The debris basket of a pool robot needs a cover that opens for emptying and carries the full basket, 35 N. Datum is the centre of the basket's rim, 234 x 111 mm with a 2 mm wall. Two forks at the front, x = ±60, hold 4 mm pins at y = -60, z = 0, with 4.8 mm between cheeks. Two catches on the rear wall, x = ±60, are 12 mm wide, stand out 2.3 mm and face down at z = -17.5. A separate grip, 76 x 81 mm and centred at y = -3.5, lies on top; its two 6 mm bosses end at y = -20, z = 10 and y = 14, z = 6.5 and take 2.9 mm screws from below, and a 3 mm hole at x = 0, y = -36 vents it. Fingers must hook under its rim. Ribs under the lid, at x = ±89, follow a curve through z = 16.1, 13.1 and 2.6 at y = -55, 0 and 55, and hold the basket down with 24 N. 30,000 a year.

Lifting 35 N puts about 9 N on each hinge and catch. PP takes that and flexes at every emptying, so cover and straps are one moulding.

The middle is crowned to lie 0.1 mm under the lid's ribs, so they press on it directly. On each side of the grip a hollow, about 63 x 75 mm at the crown, goes down to z = -20. It runs more than 20 mm in under the grip's rim, where the fingers hook.

The hinge eyes are 4 mm wide with 4.3 mm bores, free on the pins. At the rear two straps, 24 mm wide and 1.4 mm thick, hang over the catches, each with a window. The overlap is the strap's full thickness, and the flared lower end gives a thumb its hold. A lip inside the rim and a skirt outside it keep the cover in place. Holes of 3 mm drain the hollows and vent the crown.

The part in FreeCAD (millimetres):

```python
"""Basket cover."""

import math
import FreeCAD as App
import Part
from FreeCAD import Vector

DRAFT = 1
SIDES = (1, -1)
SMALL_BOSS = 6
SMALL_CLEAR = 3.3
BASKET_Y = 98.5
BASKET_SIZE = (234, 111)
BASKET_TOP = 163
BASKET_WALL = 2
KNUCKLE_X = 60
KNUCKLE_Y = 38.5
KNUCKLE_R = 4
KNUCKLE_WIDTH = 4
STRAP_WIDTH = 24
STRAP_THICK = 1.4
BARB_Z = 145.5
BARB_WIDTH = 12
MOUND_SIZE, MOUND_CORNER, MOUND_EDGE, MOUND_CROWN = (210, 101), 16, 7, ((-55, 16), (0, 13), (55, 2.5))
HOLLOW_X, HOLLOW_Y, HOLLOW_SIZE, HOLLOW_CORNER, HOLLOW_FLOOR, HOLLOW_EDGE = 46, 2, (64, 76), 14, -20, 8
GRIP_SEATS = ((-20, 10), (14, 6.5))  # y and z of its two bosses' feet
VENT_D, VENT_Y = 3, -36  # lets the air out from under the crown, in line with the grip's own vent


def slope(height, angle=DRAFT):
    return abs(height) * math.tan(math.radians(angle))


def rounded(z, width, length, r, at=(0, 0)):
    """The outline of a rectangle at height z, with its corners rounded if r is given."""
    x, y = at
    u, v = width / 2 - r, length / 2 - r
    corners = [Vector(x + i * u, y + j * v, z) for i, j in ((1, 1), (-1, 1), (-1, -1), (1, -1))]
    if not r:
        return Part.makePolygon(corners + corners[:1])
    arcs = [Part.makeCircle(r, c, Vector(0, 0, 1), 90 * n, 90 * n + 90) for n, c in enumerate(corners)]
    edges = []
    for n, arc in enumerate(arcs):
        following = arcs[(n + 1) % 4]
        edges += [arc, Part.makeLine(arc.Vertexes[-1].Point, following.Vertexes[0].Point)]
    return Part.Wire(edges)


def slab(z, width, length, r, height):
    return Part.Face(rounded(z, width, length, r)).extrude(Vector(0, 0, height))


def figure(x, span, corners):
    """A polygon of y and z, extruded along x to each side of x by span."""
    points = [Vector(x - span, y, z) for y, z in corners]
    return Part.Face(Part.makePolygon(points + points[:1])).extrude(Vector(2 * span, 0, 0))


def block(root, tip, width, length, r=0, at=(0, 0), draft=DRAFT):
    """A rounded block of this size at its root, drafted toward its tip."""
    lean = slope(tip - root, draft)
    return Part.makeLoft([rounded(root, width, length, r, at), rounded(tip, width - 2 * lean, length - 2 * lean, r and r - lean, at)], True, True)


def post(x, y, top, foot, d, draft=0):
    """A round boss or cored hole, d across at the foot and widening toward the top."""
    height = top - foot
    if draft:
        return Part.makeCone(d / 2, d / 2 + slope(height, draft), height, Vector(x, y, foot))
    return Part.makeCylinder(d / 2, height, Vector(x, y, foot))


def above(shape, z):
    """What lies above z."""
    width, length = BASKET_SIZE
    return shape.common(Part.makeBox(width, length, 40, Vector(-width / 2, -length / 2, z)))


KNUCKLE_XS = [side * KNUCKLE_X for side in SIDES]
STRAP_LINE = ((0, 1), (0.25, -22.5), (4.6, -31))  # the inner face of a strap, from the cover down to its thumb tab


def knuckles(xs, y, z, width, root):
    """Eyes about (y, z), drafted both ways from that height; root lists the corners that join them to their piece."""
    start, r = -KNUCKLE_X - 10, KNUCKLE_R
    arc = Part.Arc(
        Vector(start, y, z + r),
        Vector(start, y - r * math.sqrt(0.5), z - r * math.sqrt(0.5)),
        Vector(start, y + r, z),
    ).toShape()
    line = Part.makePolygon([Vector(start, y + r, z)] + [Vector(start, v, w) for v, w in root] + [Vector(start, y, z + r)])
    bar = Part.Face(Part.Wire([arc] + line.Edges)).extrude(Vector(-2 * start, 0, 0))
    eyes = []
    for x in xs:
        up, down = [block(z, z + way * 9, width, 30, at=(x, y)) for way in SIDES]
        eyes.append(bar.common(up.fuse(down)))
    return eyes


def under_crown(inset):
    """What lies below the cover's crown, which falls toward the rear as the lid does."""
    x = -BASKET_SIZE[0] / 2
    arc = [Vector(x, y, z - inset) for y, z in MOUND_CROWN]
    bottom = HOLLOW_FLOOR - 10
    line = Part.makePolygon([arc[-1], Vector(x, arc[-1].y, bottom), Vector(x, arc[0].y, bottom), arc[0]])
    return Part.Face(Part.Wire([Part.Arc(*arc).toShape()] + line.Edges)).extrude(Vector(BASKET_SIZE[0], 0, 0))


def mound(inset):
    """The cover's raised middle."""
    lean, foot = 12, -10
    solid = block(foot, 25, *[size - 2 * inset + 2 * slope(foot, lean) for size in MOUND_SIZE], MOUND_CORNER - inset + slope(foot, lean), draft=lean)
    solid = solid.common(under_crown(inset))
    return solid.makeFillet(MOUND_EDGE - inset, [e for e in solid.Edges if e.BoundBox.ZMin > foot + 1])


def hollows(grown):
    """The fingers' room on each side of the grip, and under it."""
    floor = HOLLOW_FLOOR - grown
    solids = []
    for side in SIDES:
        solid = block(20, floor, *[size + 2 * grown for size in HOLLOW_SIZE], HOLLOW_CORNER + grown, (side * HOLLOW_X, HOLLOW_Y), 5)
        solids.append(solid.makeFillet(HOLLOW_EDGE + grown, [e for e in solid.Edges if e.CenterOfMass.z < floor + 0.01]))
    return Part.makeCompound(solids)


def make_basket_cover():
    """It carries the basket by two hinges and two straps, and its lip and skirt hold the basket's rim between them. The lid's ribs bear on its shoulders."""
    (width, length), t = BASKET_SIZE, BASKET_WALL
    play, skirt_thick, pivot = 0.25, 1.6, KNUCKLE_Y - BASKET_Y
    front, back = -length / 2, length / 2 + play

    # plate and skirt
    cover = slab(-3, width + 2 * (play + skirt_thick), length + 2 * (play + skirt_thick), 14 + play + skirt_thick, 3 + t)
    cover = cover.cut(slab(-3, width + 2 * play, length + 2 * play, 14 + play, 3))
    cover = cover.common(figure(0, width, [(front, 0), (front + 16, 0), (front + 16, -3), (back + 2, -3), (back + 2, t), (front, t)]))

    # lip
    lip = slab(-3, width - 2 * t - 2 * play, length - 2 * t - 2 * play, 11.8, 3)
    lip = lip.cut(slab(-3, width - 2 * t - 3.5, length - 2 * t - 3.5, 10.3, 3))
    cover = cover.fuse(lip)

    # raised middle, hollow underneath
    cover = cover.fuse(above(mound(0), t / 2))
    cavity = mound(t)
    for y, z in GRIP_SEATS:  # sockets for the grip's bosses
        cavity = cavity.cut(post(0, y, 20, z - t, SMALL_BOSS + 0.3 + 2 * t, 3))
    cover = cover.cut(above(cavity, -1))

    # the fingers' room, its walls hanging from the crown
    room = hollows(0)
    cover = cover.fuse(hollows(t).common(under_crown(t / 2)))
    cover = cover.cut(room)
    rims = [e for e in cover.Edges if e.BoundBox.ZMin > t and e.Vertexes[0].distToShape(room)[0] < 0.01]
    cover = cover.makeFillet(t + 0.5, rims)

    for y, z in GRIP_SEATS:
        cover = cover.cut(post(0, y, 20, z, SMALL_BOSS + 0.3, 3))
        cover = cover.cut(post(0, y, z, z - t, SMALL_CLEAR))
    cover = cover.cut(post(0, VENT_Y, 20, t, VENT_D))
    for side in SIDES:
        cover = cover.cut(post(side * HOLLOW_X, HOLLOW_Y, HOLLOW_FLOOR, HOLLOW_FLOOR - t, VENT_D))  # the hollows drain through these

    for eye in knuckles(KNUCKLE_XS, pivot, 0, KNUCKLE_WIDTH, ((front + 3, 0), (front + 3, 1.8), (front, KNUCKLE_R))):
        cover = cover.fuse(eye)
    cover = cover.cut(Part.makeCylinder(4.3 / 2, 2 * (KNUCKLE_X + 10), Vector(-KNUCKLE_X - 10, pivot, 0), Vector(1, 0, 0)))

    for x in KNUCKLE_XS:
        cover = cover.cut(Part.makeBox(STRAP_WIDTH + 4, 4, 3, Vector(x - STRAP_WIDTH / 2 - 2, back - 1, -3)))
        strap = [(back + u, z) for u, z in STRAP_LINE] + [(back + u + STRAP_THICK, z) for u, z in STRAP_LINE[::-1]]
        cover = cover.fuse(figure(x, STRAP_WIDTH / 2, strap))
        cover = cover.cut(Part.makeBox(BARB_WIDTH + 1, 3, 7, Vector(x - (BARB_WIDTH + 1) / 2, back, BARB_Z - BASKET_TOP + 3.3 - 3.5)))
    return cover.removeSplitter()


result = make_basket_cover()
Part.show(result)
```
